- Closes the base of a mains-powered stereo microscope from below and carries its power supply and two lamp dimmers.
- Datum: stage centre on the bench; x right, y back, z up, mm.
- Base rim: z 20, 3.5 wide. Right half of its outline: (0,-101) R300, (122,-117) R34, (146.5,-15) R280, (120,100) R200, (48,187) R80. At the back it bulges to y 190.1 over x ±36.1, corners R13.1. M3 threads: (±65,-90), (±112,45), (±86,112).
- Glued feet, 4 high: (±98,-80), (±62,130).
- Supply, 62 x 51, centred on (-42,92): underside z 10.5, M3 threads at x -61.5 and -22.5.
- Dimmer boards: undersides z 25, holes (±112,0.5), (±112,-40.5), (±88,-20).
- Thumb wheels, 34 x 3, centred on (±122,-20,16), pushed onto shafts from below; fingers reach them from the sides.
- Rear inlet: 31 wide, down to z 12.5.
- A 5 W lamp above the centre needs air.
- Load: 78 N microscope, 20 N sample, 6 N camera.
- Spills, ethanol, 5 to 40 °C; IEC 61010-1.
- 2,000 a year.

Mains parts sit on this piece, so it is flame-retardant ABS. Injection moulding forms all the supports in one shot.

It is a tray 16 mm deep with 2.5 mm walls and 3 degrees of draft. Its edge stands 2 mm inside the base's outline and still meets 1.5 mm of the rim. At the back the rim bulges away from the tray, whose plain edge would leave a gap up to 2.8 mm wide and 15 mm long on each side of the inlet, open to the mains wiring. A lip there, 2.5 mm thick with its top at z 20, follows the bulge 2 mm inside its outline, out to y 188.1, and so meets 1.5 mm of the rim too. Six full-height bosses take the screws. Their holes are at least 3.6 mm, which leaves 0.3 mm round an M3 screw for shrinkage over a 224 mm spacing.

The supply stands on two bosses and two pads, 4 mm above a floor that may get wet. Taller bosses lift the dimmer boards to z 25, with cored holes for self-tapping screws. A 3 mm peg ends 0.4 mm under each thumb wheel, so the wheel cannot drop off its shaft.

The wheels reach out through side windows 30 x 4.6 mm, formed by slides in the mould. A notch clears the inlet, and nine slots of 44 x 3 mm let air in under the lamp. The four feet take 104 / 4 = 26 N each if they share evenly.

The part in CadQuery (millimetres):

```python
"""Pan."""

from math import atan2, copysign, cos, radians, tan
import cadquery as cq

SIDES = (1, -1)  # right, left
DRAFT = 1

PAN_Z = 4
SEAM_Z = 20
WALL = 2.5
SKIRT = [(0, -101, 300), (122, -117, 34), (146.5, -15, 280), (120, 100, 200), (48, 187, 80)]
BULGE = [(36.1, 150, 13.1), (36.1, 190.1, 13.1)]  # of the base's rim at the back; its front end lies inside the tray
PAN_BOSSES = [(s * x, y) for x, y in ((65, -90), (112, 45), (86, 112)) for s in SIDES]
SUPPLY_LIFT, SUPPLY_HOLES, SUPPLY_PADS = 4, [(-19.5, 0), (19.5, 0)], [(0, -20), (0, 20)]  # it stands clear of a wet floor
SUPPLY = (-42, 92, PAN_Z + WALL + SUPPLY_LIFT)
INLET_W = 31.5
INLET_H = 27.5
INLET_Z = 26
WHEEL_X = 122
WHEEL_Y = -20
WHEEL_Z = 16
WHEEL_T = 3
BOARD_Z = 25
BOARD_HOLES = [(-10, 20.5), (-10, -20.5), (-34, 0)]
BOARD_BOSSES = [(s * (WHEEL_X + x), WHEEL_Y - s * y) for s in SIDES for x, y in BOARD_HOLES]


def posts(points, d, z, height, draft=DRAFT, origin=(0, 0)):
    """Bosses that grow thicker from their free end at z."""
    wide = d / 2 + abs(height) * tan(radians(draft))
    cone = cq.Solid.makeCone(d / 2, wide, abs(height), dir=cq.Vector(0, 0, copysign(1, height)))
    return cq.Workplane("XY", origin=(*origin, z)).pushPoints(points).eachpoint(lambda loc: cone.moved(loc), True)


def outline(points, z, by=0):
    """An anticlockwise polygon, shrunk by so much; (x, y, r) rounds a corner."""
    corners = []
    for a, p, b in zip(points[-1:] + points, points, points[1:] + points[:1]):
        u = (cq.Vector(p[:2]) - cq.Vector(a[:2])).normalized()
        v = (cq.Vector(b[:2]) - cq.Vector(p[:2])).normalized()
        turn = atan2(u.cross(v).z, u.dot(v))
        corner = cq.Vector(p[:2]) + cq.Vector(0, 0, 1).cross(u + v).normalized() * (by / cos(turn / 2))
        reach = abs(tan(turn / 2)) * (p[2] - copysign(1, turn) * by)
        corners.append((corner - u * reach, corner + v * reach))
    last = corners[-1][1]
    path = cq.Workplane("XY", origin=(0, 0, z)).moveTo(last.x, last.y)
    for start, end in corners:
        path = path.lineTo(start.x, start.y).tangentArcPoint((end.x, end.y), relative=False)
    return path.close().val()


def both(half):
    """An outline from its right half."""
    return half + [(-p[0], *p[1:]) for p in half[::-1] if p[0]]


def pan_body(wall):
    floor_z = PAN_Z + wall
    by = 2 + wall
    foot = outline(both(SKIRT), floor_z, by + (SEAM_Z - floor_z) * tan(radians(3 * DRAFT)))
    rim = outline(both(SKIRT), SEAM_Z, by)
    body = cq.Workplane(obj=cq.Solid.makeLoft([foot, rim], True))
    return body.faces("<Z").edges().fillet(3.5 - wall)


# closes the gap between tray and rim on both sides of the inlet
rear_lip = cq.Solid.makeLoft(
    [outline(both(BULGE), SEAM_Z - WALL, 2 + WALL * tan(radians(3 * DRAFT))), outline(both(BULGE), SEAM_Z, 2)], True
)

wheel_window = (
    cq.Workplane("YZ", origin=(WHEEL_X + 10, WHEEL_Y, WHEEL_Z))
    .sketch()
    .rect(30, WHEEL_T + 1.6)
    .vertices()
    .fillet(0.8)
    .finalize()
    .extrude(30, taper=-DRAFT)
)

supply_bores = cq.Workplane("XY", origin=SUPPLY).pushPoints(SUPPLY_HOLES).circle(3.4 / 2).extrude(-SUPPLY_LIFT - WALL)

inlet = (
    cq.Workplane("XZ", origin=(0, 195, 0))
    .polyline(both([(INLET_W / 2, INLET_Z - INLET_H / 2), (INLET_W / 2 + 0.5, SEAM_Z)]))
    .close()
    .extrude(20)
)

vents = cq.Workplane("XY").rarray(8, 1, 9, 1).slot2D(44, 3, 90).extrude(SEAM_Z)

pan = (
    pan_body(0)
    .union(rear_lip)
    .cut(pan_body(WALL))
    .union(posts(PAN_BOSSES, 6.5, SEAM_Z, PAN_Z + 1 - SEAM_Z))
    .union(posts(BOARD_BOSSES, 5.8, BOARD_Z, PAN_Z + 1 - BOARD_Z))
    .union(posts([(s * (WHEEL_X - 3), WHEEL_Y + 8) for s in SIDES], 3, WHEEL_Z - WHEEL_T / 2 - 0.4, -9))  # keep the wheels on their shafts
    .cut(posts(PAN_BOSSES, 3.6, PAN_Z, SEAM_Z - PAN_Z, 0.6))
    .cut(posts(BOARD_BOSSES, 1.95, PAN_Z + WALL, BOARD_Z - PAN_Z - WALL, 0.6))
    .union(posts(SUPPLY_HOLES, 7.5, SUPPLY[2], -SUPPLY_LIFT - 1, origin=SUPPLY[:2]))
    .union(posts(SUPPLY_PADS, 3, SUPPLY[2], -SUPPLY_LIFT - 1, origin=SUPPLY[:2]))
    .cut(supply_bores)
    .cut(inlet)
    .cut(wheel_window)
    .cut(wheel_window.mirror("YZ"))
    .cut(vents)
)

result = pan
```
